Please design the front bumper of a round floor robot. It must feel knocks from ahead and from either side, and pass a 12 mm door sill. Datum: robot centre and floor.

- Chassis behind it: 167.3 mm radius up to 72 mm above the floor, 163.5 mm higher up. The fixed rear skin, 175 mm radius, begins 3 mm behind centre.
- Guides: 6.3 mm bores, 42 mm either side, 60 mm up, in bulkheads from 146.7 to 149 mm ahead. Travel 4 mm, turn 1.3°. Screws of 2.9 mm with 9 mm washers, behind the bulkheads, hold the bumper on.
- Springs: 9.6 mm across and 14 mm long, ahead of each bulkhead.
- Ledges 66.5 mm up, 165 to 167 mm out at each side, from 4 to 15 mm ahead, can carry its ends.
- Switch levers touch its inside 25.6° either side of the nose, 32 mm up.
- Panes: front, flat, 56.8 x 31.8 mm, centred 47.5 mm up, 165.5 mm ahead; right side, 47 x 23 mm opening, 26 to 73 mm ahead, 37 to 60 mm up.

The wheels push with 16 N. 50,000 a year.

The bumper has to move as one stiff piece, so that a knock anywhere reaches a switch. I mould it in PC-ABS as a 2.6 mm wall of 175 mm radius, ending 8 mm ahead of centre. That leaves 11 mm to the fixed skin for sliding and turning.

Two posts carry the spring seats, 163 mm ahead. A shoulder stops each post after 4 mm. The 6.1 mm pins taper to 5.8 mm, which gives them play to turn in the bores. Flat tongues rest the ends on the side ledges. Posts and tongues all run fore and aft, so they leave the mould as it opens forward. Only the side window and the ends of the rub rib need slides.

The rib stands 1.7 mm proud, so upright furniture meets it first. The lower edge rises to 13.2 mm across the middle 144 mm, to let a 12 mm sill reach the chassis ramp. A sloped frame inside carries the flat front pane.

CAD program (CadQuery, mm):

```python
"""Bumper."""

from math import cos, radians, sin, tan
import cadquery as cq

DRAFT = 1
DEEP_DRAFT = 0.6
PILOT = 2.3
R, WALL = 175, 2.6  # the wall's foot; it leans in by DRAFT
PAN_Z = 10
SILL = 13
SHOULDER = 71
RIM_Z = 77
RIM_R = 169.8
BUMPER_X = -8
RUB_RIB, RUB_RIB_END = (15, 23, 176.7), -21  # from, to, radius
FRONT_WINDOW, PANE_X = (-28, 28, 32, 63), -165.5  # y, y, z, z
SIDE_WINDOW = (-73, -26, 37, 60)  # x, x, z, z
GUIDE_Y, GUIDE_Z, GUIDE_D, BULKHEAD_X, SPRING_SEAT_X, BUMPER_TRAVEL = 42, 60, 6.1, (-149, -146.7), -163, 4
TONGUE_Y = 160
TONGUE_END = -10
TONGUE_Z = (66.2, 69.5)
BUMPER_LIP = 13.2
SIDES = (-1, 1)  # left, right


def polar(r, angle):
    return r * cos(radians(angle)), r * sin(radians(angle))


def window(box, grow, r):
    """A rounded window outline about its own centre, grown on all sides."""
    x0, x1, y0, y1 = box
    return cq.Sketch().rect(x1 - x0 + 2 * grow, y1 - y0 + 2 * grow).vertices().fillet(r).reset()


def half_turned(profile):
    """A profile of (radius, z) revolved about z, through the half where x < 0."""
    return cq.Workplane("YZ").polyline(profile).close().revolve(180, (0, 0, 0), (0, 1, 0))


def wall_r(z, depth=0):
    return R - (z - SILL) * tan(radians(DRAFT)) - depth


def drum(depth=0):
    """All that lies so deep under the outer wall's face, or deeper."""
    profile = [(0, 0), (-wall_r(0, depth), 0), (-wall_r(90, depth), 90), (0, 90)]
    return cq.Workplane("XZ").polyline(profile).close().revolve(360, (0, 0, 0), (0, 1, 0))


GUIDES = [(side * GUIDE_Y, GUIDE_Z) for side in SIDES]
BUMPER_RIDGES = (173.8, PAN_Z + 0.2), (171.3, RIM_Z)

low, high, proud = RUB_RIB
outside = [BUMPER_RIDGES[0], (R, PAN_Z + 0.9), (R, SILL), (wall_r(SHOULDER), SHOULDER), (172.4, RIM_Z - 0.8), BUMPER_RIDGES[1]]
inside = [(RIM_R, RIM_Z - 0.6), (RIM_R, 74), (wall_r(72.5, WALL), 72.5), (R - WALL, SILL), (R - WALL, PAN_Z + 0.9)]
bumper = half_turned(outside + inside)

rib_end = [(-180, 180), (RUB_RIB_END - 12, 180), (RUB_RIB_END, R - 3)]
rib_span = cq.Workplane("XY").polyline(rib_end + [(x, -y) for x, y in reversed(rib_end)]).close().extrude(40)
rub_rib = half_turned([(R - 1, low - 1), (proud, low + 1), (proud, high - 1.2), (R - 1, high + 0.8)])
bumper = bumper.union(rub_rib.intersect(rib_span))
bumper = bumper.cut(cq.Workplane("XY").box(10 - BUMPER_X, 400, 90, centered=(False, True, False)).translate((BUMPER_X, 0, 0)))

# Front window with its frame
y0, y1, z0, z1 = FRONT_WINDOW
front = cq.Workplane("YZ", origin=(-176, (y0 + y1) / 2, (z0 + z1) / 2))
frame = front.placeSketch(window(FRONT_WINDOW, 2.8, 7)).extrude(PANE_X + 176, taper=12)
bumper = bumper.union(frame.intersect(drum(1)))
bumper = bumper.cut(front.placeSketch(window(FRONT_WINDOW, 0.4, 4.6)).extrude(12, taper=12))

# Side window
x0, x1, z0, z1 = SIDE_WINDOW
bumper = bumper.cut(
    cq.Workplane("XZ", origin=((x0 + x1) / 2, 180, (z0 + z1) / 2))
    .placeSketch(window(SIDE_WINDOW, 0, 4))
    .extrude(35, taper=DRAFT)
)

# the nose clears a sill
bumper = bumper.cut(
    cq.Workplane("YZ", origin=(-180, 0, 0))
    .polyline([(-90, PAN_Z), (90, PAN_Z), (72, BUMPER_LIP), (-72, BUMPER_LIP)])
    .close()
    .extrude(40)
)

# Gate land
r, z = BUMPER_RIDGES[0]
(x0, y0), (x1, y1), half = polar(r, 212.5), polar(r, 215), 0.9
bumper = bumper.union(
    cq.Workplane("XY", origin=(0, 0, z))
    .polyline([(x0 - half, y0), (x1 - half, y1), (x1 + half, y1), (x0 + half, y0)])
    .close()
    .extrude(1)
)

# Guide posts with spring seats and stop shoulders, and tongues that run on the side ledges
seats = cq.Workplane("YZ", origin=(-172, 0, 0)).pushPoints(GUIDES).circle(11 / 2).extrude(SPRING_SEAT_X + 172, taper=DRAFT)
bumper = bumper.union(seats.intersect(drum(1)))
posts = cq.Workplane("YZ", origin=(SPRING_SEAT_X, 0, 0)).pushPoints(GUIDES)
bumper = bumper.union(posts.circle(8 / 2).extrude(BULKHEAD_X[0] - BUMPER_TRAVEL - SPRING_SEAT_X, taper=DEEP_DRAFT))
bumper = bumper.union(posts.circle(GUIDE_D / 2).extrude(BULKHEAD_X[1] - SPRING_SEAT_X, taper=DEEP_DRAFT))
bumper = bumper.cut(
    cq.Workplane("YZ", origin=(BULKHEAD_X[1], 0, 0))
    .pushPoints(GUIDES)
    .circle(PILOT / 2)
    .extrude(-19.5, taper=DEEP_DRAFT)
)
tongues = (
    cq.Workplane("YZ", origin=(-64, 0, 0))
    .pushPoints([(side * (TONGUE_Y + 176) / 2, sum(TONGUE_Z) / 2) for side in SIDES])
    .rect(176 - TONGUE_Y, TONGUE_Z[1] - TONGUE_Z[0])
    .extrude(TONGUE_END + 64, taper=DEEP_DRAFT)
)
bumper = bumper.union(tongues.intersect(drum(1)))

result = bumper
```
